Needed: 20,000 tail rollers a year for a 70 g toy robot that runs on table tops and smooth floors at up to about 0.8 m/s.

Measured from the axle's centre line:

- The axle is a 1.2 mm steel wire, level and crosswise, bent up at both ends with 12.2 mm straight between the bends. The roller has to go on over a bent end, by hand, and then turn freely.
- It runs in a notch 11 mm wide in a circuit board. The notch's end wall is 3.7 mm ahead of the axle.
- The underside of the wire must stay at least 2 mm above the floor.
- Load 0.23 N. The robot turns by dragging the roller sideways.
- It must not scratch furniture.

Getting past a bent end rules out a hard roller in one piece. Natural rubber stretches over it, and it is kind to a table top. The shape is a plain tube, so it is cut from extruded stock with no mould.

The notch wall limits the radius to less than 3.7 mm. The wire's clearance asks for at least 0.6 + 2 = 2.6 mm, plus the play in the bore. I take 6.5 mm diameter: the wire then rides about 2.5 mm clear, and at least 0.45 mm is left to the notch wall, or 0.3 mm with the play in the bore taken up.

The 1.5 mm bore has 0.3 mm of play on the wire, so it turns without a bearing; at 0.23 N that is enough. A length of 9 mm leaves 1 mm on each side in the notch. Tumbling rounds the outer edges to 0.5 mm, so that the roller has no sharp corner to catch when it is dragged sideways.

CAD program (CadQuery, mm):

```python
"""Roller, drawn standing on one end at z = 0. z runs along the axle, which lies level and crosswise on the robot."""

import cadquery as cq

ROLLER_D = 6.5
ROLLER_BORE = 1.5
ROLLER_L = 9
ROLLER_EDGE = 0.5

result = (
    cq.Workplane("XY")
    .circle(ROLLER_D / 2)
    .extrude(ROLLER_L)
    .edges("%CIRCLE")
    .fillet(ROLLER_EDGE)
    .faces(">Z")
    .workplane(origin=(0, 0, 0))
    .hole(ROLLER_BORE)
)
```
